The job is the rear wall of a box-shaped vehicle, above the scanner's slot. Heights are from the floor, depths from the wall's outer face.

The side skins' inner faces are 946 mm apart. Each is screwed to this wall by M4 screws 20 mm deep, at heights 260 and 700, with no access for a nut. The load deck's underside is at 760. Below 180 the scanner needs a free slot, 82 mm deep, whose back is another part; this wall must also roof that slot.

A door leaf of 624 × 386 mm, centred at 510, sits flush in the wall. Its hinge ledges and lock keeper are welded on from behind. Two oval lamps, 88 × 48 mm, look out at height 224, 353 mm to either side, each on M4 screws 124 mm apart. One wall per vehicle, 60 a year.

Nearly half of this wall is door opening, so the frame that remains needs folded edges to stay flat. I make it from one blank of 2 mm DC01, laser-cut, folded on three sides and powder-coated with its ledges and keeper.

Side flanges 35 mm deep lie against the skins. Their 6 mm holes, 20 mm deep at heights 260 and 700, take M4 rivet nuts. The lower edge folds inward at 180 mm and runs 81 mm back. That makes the slot's roof and stops 1 mm short of its back. The flanges end 5 mm from this fold so that the corner can be bent.

The door opening is 632 × 394 mm, a 4 mm gap all round the leaf. Lamp slots are 89 × 49 mm, 0.5 mm clear on each side. The top edge stops at 759.5 mm, half a millimetre under the deck.

CAD program (CadQuery, mm):

```python
"""Rear panel."""

import cadquery as cq

CLEAR = {3: 3.4, 4: 4.5, 5: 5.5, 6: 6.6, 8: 9.0, 10: 11.0}
NUT_HOLE = {4: 6, 5: 7, 6: 9}
SKIN = 2

BODY_W = 950
BODY_TOP = 760
INNER_X = BODY_W / 2 - SKIN
GROOVE_TOP = 180
GROOVE_DEEP = 82
FLANGE, FLANGE_SCREW, FLANGE_SCREWS_Z = 35, 20, (260, 700)
LAMP_X, LAMP_Z, LAMP_W, LAMP_H, LAMP_SCREWS = 353, 224, 88, 48, 124
DOOR_W = 624
DOOR_H = 386
DOOR_Z = 510
DOOR_GAP = 4


def relief(t):
    """How far a flange stops short of the corner of a folded box."""
    return 2.5 * t


top, foot = BODY_TOP - 0.5, GROOVE_TOP + relief(SKIN)
bend = 2 * SKIN  # outer radius of the folds

# Back sheet with both side flanges
sides = (
    cq.Workplane("XY", origin=(0, 0, foot))
    .moveTo(-INNER_X, FLANGE)
    .lineTo(-INNER_X, bend)
    .tangentArcPoint((-INNER_X + bend, 0), relative=False)
    .lineTo(INNER_X - bend, 0)
    .tangentArcPoint((INNER_X, bend), relative=False)
    .lineTo(INNER_X, FLANGE)
    .lineTo(INNER_X - SKIN, FLANGE)
    .lineTo(INNER_X - SKIN, bend)
    .tangentArcPoint((INNER_X - bend, SKIN), relative=False)
    .lineTo(-INNER_X + bend, SKIN)
    .tangentArcPoint((-INNER_X + SKIN, bend), relative=False)
    .lineTo(-INNER_X + SKIN, FLANGE)
    .close()
    .extrude(top - foot)
)

# Back sheet with the bottom flange
bottom = (
    cq.Workplane("YZ")
    .moveTo(0, top)
    .lineTo(0, GROOVE_TOP + bend)
    .tangentArcPoint((bend, GROOVE_TOP), relative=False)
    .lineTo(GROOVE_DEEP - 1, GROOVE_TOP)
    .lineTo(GROOVE_DEEP - 1, GROOVE_TOP + SKIN)
    .lineTo(bend, GROOVE_TOP + SKIN)
    .tangentArcPoint((SKIN, GROOVE_TOP + bend), relative=False)
    .lineTo(SKIN, top)
    .close()
    .extrude(INNER_X - relief(SKIN), both=True)
)

door = (
    cq.Workplane("XZ", origin=(0, 0, DOOR_Z))
    .rect(DOOR_W + 2 * DOOR_GAP, DOOR_H + 2 * DOOR_GAP)
    .extrude(-SKIN)
    .edges("|Y")
    .fillet(2)
)
lamps = (
    cq.Workplane("XZ")
    .pushPoints([(LAMP_X, LAMP_Z), (-LAMP_X, LAMP_Z)])
    .slot2D(LAMP_W + 1, LAMP_H + 1)
    .extrude(-SKIN)
)
lamp_screws = (
    cq.Workplane("XZ")
    .pushPoints([(x + dx, LAMP_Z) for x in (-LAMP_X, LAMP_X) for dx in (-LAMP_SCREWS / 2, LAMP_SCREWS / 2)])
    .circle(CLEAR[4] / 2)
    .extrude(-SKIN)
)
flange_screws = (
    cq.Workplane("YZ", origin=(-INNER_X, 0, 0))
    .pushPoints([(FLANGE_SCREW, z) for z in FLANGE_SCREWS_Z])
    .circle(NUT_HOLE[4] / 2)
    .extrude(2 * INNER_X)
)

result = sides.union(bottom).cut(door).cut(lamps).cut(lamp_screws).cut(flange_screws)
```
